Inside a tool holder's foot, this shoe locks a block on a hardened pivot by drawing it down. Measured from the pivot's axis and up from the floor of the block's pocket, the pivot has a Ø16 neck up to 5.5, a 45° cone to Ø24 at 9.5, and a 3 mm lead-in from 11 to its top at 14; the pocket is 12 wide, 13.8 high and open to the pivot, ends 23 behind the axis in corners of radius 2.5, and has on one side a bay 3 deep whose 45° end starts 13.7 behind the axis. A screw with a Ø7 point pushes from behind with 9 kN at height 3.5; the pivot must pass when the shoe is back, and when the pivot is lifted out, the shoe must stay captive and be pushed back by the pivot's return (25 a year).

The shoe works as a sideways wedge under the cone, so its front is hollowed at 45° to match and clears the pivot by 0.5 mm elsewhere. It touches on the cone alone. The screw pushes about 4 mm below that contact, which keeps the shoe flat on the floor.

I mill it in phosphor bronze, which slides on hardened steel without seizing. The screw's point presses with 9,000 N / 38.5 mm² = 234 MPa. Cast or annealed bronze yields below that, so the bar must be hard-drawn, with a yield strength of at least 300 MPa.

It is 11.9 wide without its lug, 13 high and 11 long, which leaves 4.5 mm behind it. Its corner chamfer meets the pocket's corner radius after about 4.1 mm; the pivot needs 3.8 mm to pass. A 2 mm lug on one side meets the end of the bay 0.8 mm past the locked place, so the shoe can't fall into the bore. A 2 mm chamfer under the nose then still stands 0.7 mm outside the pivot's top edge, and the lead-in pushes the shoe back.

CAD program (CadQuery, mm):

```python
"""Lock shoe. Lies captive in the block's pocket.

The pivot's axis is x = y = 0, and the pocket's floor is z = 18. The screw pushes toward +x, and the bay is on the +y side.
"""

import cadquery as cq

PIVOT_BORE = 24
NECK_D = 16
NECK_HIGH = 23.5
SHOE_BACK, SHOE_NOSE, SHOE_W, SHOE_LOW, SHOE_TOP, SHOE_CORNER = -18.5, -7.5, 11.9, 18, 31, 1.6
SHOE_CLEAR, SHOE_CONE_R = 0.5, 12.2  # it touches the pivot on the cone alone
SHOE_LUG_X, SHOE_LUG_H, SHOE_LUG_R, SHOE_LEAD = -14.5, 2, 1.5, 2

nose, wall, cone, side = NECK_D / 2 + SHOE_CLEAR, PIVOT_BORE / 2 + SHOE_CLEAR, NECK_HIGH - NECK_D / 2, SHOE_W / 2
shoe = (
    cq.Workplane("XY", origin=(0, 0, SHOE_LOW))
    .polyline([(SHOE_BACK, -side), (SHOE_NOSE, -side), (SHOE_NOSE, side), (SHOE_LUG_X, side), (SHOE_LUG_X - SHOE_LUG_H, side + SHOE_LUG_H),
               (SHOE_BACK, side + SHOE_LUG_H)])
    .close()
    .extrude(SHOE_TOP - SHOE_LOW)
    .edges("|Z and <X")
    .chamfer(SHOE_CORNER)
    .edges("|Z")
    .edges(cq.selectors.NearestToPointSelector((SHOE_LUG_X, side, (SHOE_LOW + SHOE_TOP) / 2)))
    .fillet(SHOE_LUG_R)
)
pivot = (
    cq.Workplane("XZ")
    .polyline([(0, SHOE_LOW), (nose + SHOE_LEAD, SHOE_LOW), (nose, SHOE_LOW + SHOE_LEAD), (nose, cone + nose), (SHOE_CONE_R, cone + SHOE_CONE_R),
               (wall, cone + SHOE_CONE_R), (wall, SHOE_TOP), (0, SHOE_TOP)])
    .close()
    .revolve(360, (0, 0, 0), (0, 1, 0))
)

result = shoe.cut(pivot)
```
